- Purpose: carries the crank, an overload clutch and its spring in a hand-sized dancing toy. 107 rpm, 100,000 a year.
- Datum: shaft axis; y = 0 at the case joint, y runs back; mm.
- Plain acetal bearings, 2.7 bore: y = -2.4 to 0.5 and 13.9 to 15.8. The shaft must not drift forward more than 0.1.
- Crank: pressed on from the front, bore 2.42, y = -5.1 to -2.65. A side load of 59 N acts on it at y = -7.3.
- Clutch hub: pressed on from behind, bore 2.42, must stop at y = 3.35 and end at 5.45.
- Loose gear behind it, bore 2.65, to y = 7.5; then a spring of up to 18 N, and a washer, bore 2.7, whose rear face is at y = 13.0.
- The washer is held by a standard E-clip, 0.4 thick, for a 2 mm groove.
- A gear tip passes 2.05 from the axis at y = 0.95 to 2.75.

The largest bending is at the front bearing: 59 x 6.35 = 375 N·mm. On 2.5 mm that is 244 MPa, so it has to be steel, drawn to at least 350 MPa yield.

One collar does two jobs. Its front face, at y = 0.6, stops the forward drift, and its rear face, at 3.35, stops the clutch hub. At 3.4 mm across it clears the passing gear by 0.35.

Turning would waste wire and time for one shoulder. I upset the collar from 2.5 mm C10C wire in a header, then roll straight knurls where crank and hub are pressed on. Small bevels at the collar's corners help the metal fill the die.

The clip's groove is 0.5 wide and 2 mm across, with its rear edge at y = 13.4. Bending there is only about 60 MPa. Both ends are bevelled to start the presses. Overall length is 20.7 mm.

CAD program (FreeCAD, mm):

```python
"""Crankshaft."""

import FreeCAD as App
import Part
from FreeCAD import Vector

OUTPUT_Y, OUTPUT_END_Y = (3.35, 6.6), 7.5
SHAFT_D = 2.5
SHAFT_Y = (-5.1, 15.6)
COLLAR_D, COLLAR_Y, COLLAR_EDGE = 3.4, (0.6, OUTPUT_Y[0]), 0.1  # upset from the wire; the clutch hub is pressed home against it
SPRING_FITTED = 5
WASHER_T = 0.5
CLIP_BORE = 2
CLIP_T = 0.4
GROOVE_W = 0.5
WASHER_Y = OUTPUT_END_Y + SPRING_FITTED
CLIP_Y = WASHER_Y + WASHER_T
GROOVE_Y = (CLIP_Y + CLIP_T - GROOVE_W, CLIP_Y + CLIP_T)


def shaft_outline():
    """Radius and y along the crankshaft as headed. It is then knurled under the crank and the clutch hub."""
    r, rim, edge, (front, back) = SHAFT_D / 2, COLLAR_D / 2, COLLAR_EDGE, COLLAR_Y
    return [(0, SHAFT_Y[0]), (r - 0.2, SHAFT_Y[0]), (r, SHAFT_Y[0] + 0.3), (r, front - edge), (r + edge, front), (rim - edge, front), (rim, front + edge),
            (rim, back - edge), (rim - edge, back), (r + edge, back), (r, back + edge), (r, SHAFT_Y[1] - 0.3), (r - 0.2, SHAFT_Y[1]), (0, SHAFT_Y[1])]


points = [Vector(x, y, 0) for x, y in shaft_outline()]
profile = Part.Face(Part.makePolygon(points + points[:1]))
shaft = profile.revolve(Vector(0, 0, 0), Vector(0, 1, 0), 360)

groove = Part.makePlane(SHAFT_D, GROOVE_W, Vector(CLIP_BORE / 2, GROOVE_Y[0], 0))
shaft = shaft.cut(groove.revolve(Vector(0, 0, 0), Vector(0, 1, 0), 360))

result = shaft
Part.show(result)
```
